Both ends of a 200 V stator core need insulating before its twelve teeth are needle wound, which makes 6,000 pieces a year. Taking the core's end face as datum, the bore is 49 mm, the teeth are 7 mm wide with 2.5 mm slot mouths, which widen to the full slot between 25.4 and 26.3 mm radius, the slots end at 35.2 mm radius with 0.8 mm corners, and three 2 mm holes lie on a 72 mm circle at 15°, 135° and 255°. Slot liners stand 2.5 mm out of the core, the end turns fill 26.9 to 34.8 mm radius and rise up to 4.4 mm above the liners, the surrounding opening is 74.9 mm across, and a wiring cover plugs onto the outer rim with three tenons, 4 mm wide and 2 mm long, at the pegs' angles.

One moulding serves both ends. It repeats the core's slot shape in PBT-GF30, 2.5 mm thick, so wire and core are separated by the same 2.5 mm that the liners stand out.

The wire would slide off a flat plate. An outer wall, 1.3 mm thick and 74.4 mm across, stops it outward, and a 1.4 mm tab on each tooth stops it inward. Both rise to 7.5 mm, above end turns that reach 6.9 mm.

Three tapered pegs, 2.5 mm long and 1.9 mm thick at the root, place the piece in the core's 2 mm holes and keep it from turning. They are 0.1 mm loose and don't grip, so the winding fixture has to press the piece to the core until the coils trap it. Three notches in the rim, 4.1 mm wide and 2.2 mm deep, take the cover's tenons. The bore is 49.4 mm, which keeps the plastic back from the rotor's space.

The mould parts at the face that lies on the core, and wall and tabs lean by 1° for release.

CAD program (CadQuery, mm):

```python
"""Insulator. Covers one end of the stack; the outer wall and a tab on each tooth keep the end turns in place. Three notches take the wiring cover."""

from math import cos, radians, tan
import cadquery as cq

SLOTS, STATOR_BORE = 12, 49
TOOTH_W, SLOT_MOUTH, SLOT_LIP, SLOT_START, SLOT_BOTTOM, SLOT_FILLET = 7, 2.5, 25.4, 26.3, 35.2, 0.8
PEG_D, PEG_PCD, PEG_L = 2, 72, 2.5
INSULATOR_D, INSULATOR_T, INSULATOR_H, INSULATOR_WALL = 74.4, 2.5, 7.5, 1.3
COIL_R = (26.9, 33.8, 34.8)
TENON_W = 4
TENON_L = 2


def slope(length, degrees):
    """What a diameter changes by over a drafted length."""
    return 2 * length * tan(radians(degrees))


HALF_SLOT = 180 / SLOTS
TOOTH_ANGLES = range(15, 360, 360 // SLOTS)
PEG_ANGLES = range(15, 360, 120)


def flank(r, inset=0):
    """Half the width of a slot at a distance along its middle."""
    return r * tan(radians(HALF_SLOT)) - (TOOTH_W / 2 + inset) / cos(radians(HALF_SLOT))


SLOT_SIDE = [(STATOR_BORE / 2 - 1, SLOT_MOUTH / 2), (SLOT_LIP, SLOT_MOUTH / 2), (SLOT_START, flank(SLOT_START)), (SLOT_BOTTOM, flank(SLOT_BOTTOM))]


def slotted_disc(bore, outside, thickness):
    slot = (
        cq.Workplane("XY")
        .polyline([(r, -w) for r, w in SLOT_SIDE] + SLOT_SIDE[::-1])
        .close()
        .extrude(thickness)
        .edges("|Z and >X")
        .fillet(SLOT_FILLET)
        .val()
    )
    slots = cq.Workplane("XY").polarArray(0, 0, 360, SLOTS).eachpoint(lambda loc: slot.moved(loc))
    return cq.Workplane("XY").circle(outside / 2).circle(bore / 2).extrude(thickness).cut(slots)


inside, lean = INSULATOR_D - 2 * INSULATOR_WALL, slope(INSULATOR_H - INSULATOR_T, 1)
wall = (
    cq.Workplane("XZ")
    .polyline([
        (inside / 2, INSULATOR_T),
        (INSULATOR_D / 2, INSULATOR_T),
        ((INSULATOR_D - lean) / 2, INSULATOR_H),
        ((inside + lean) / 2, INSULATOR_H),
    ])
    .close()
    .revolve(360, (0, 0, 0), (0, 1, 0))
)

tabs = (
    cq.Workplane("XY", origin=(0, 0, INSULATOR_T))
    .polarArray(COIL_R[0] - 0.9, TOOTH_ANGLES[0], 360, SLOTS)
    .rect(1.4, TOOTH_W - 0.4)
    .extrude(INSULATOR_H - INSULATOR_T, taper=1)
)

peg = cq.Solid.makeCone(PEG_D / 2 - 0.05, PEG_D / 2 - 0.15, PEG_L, cq.Vector(0, 0, 0), cq.Vector(0, 0, -1))
pegs = (
    cq.Workplane("XY")
    .polarArray(PEG_PCD / 2, PEG_ANGLES[0], 360, len(PEG_ANGLES))
    .eachpoint(lambda loc: peg.moved(loc))
)

notches = (
    cq.Workplane("XY", origin=(0, 0, INSULATOR_H))
    .polarArray(inside / 2, PEG_ANGLES[0], 360, len(PEG_ANGLES))
    .rect(4 * INSULATOR_WALL, TENON_W + 0.1)
    .extrude(-TENON_L - 0.2)
)

result = (
    slotted_disc(STATOR_BORE + 0.4, INSULATOR_D, INSULATOR_T)
    .union(wall)
    .union(tabs)
    .union(pegs)
    .cut(notches)
)
```
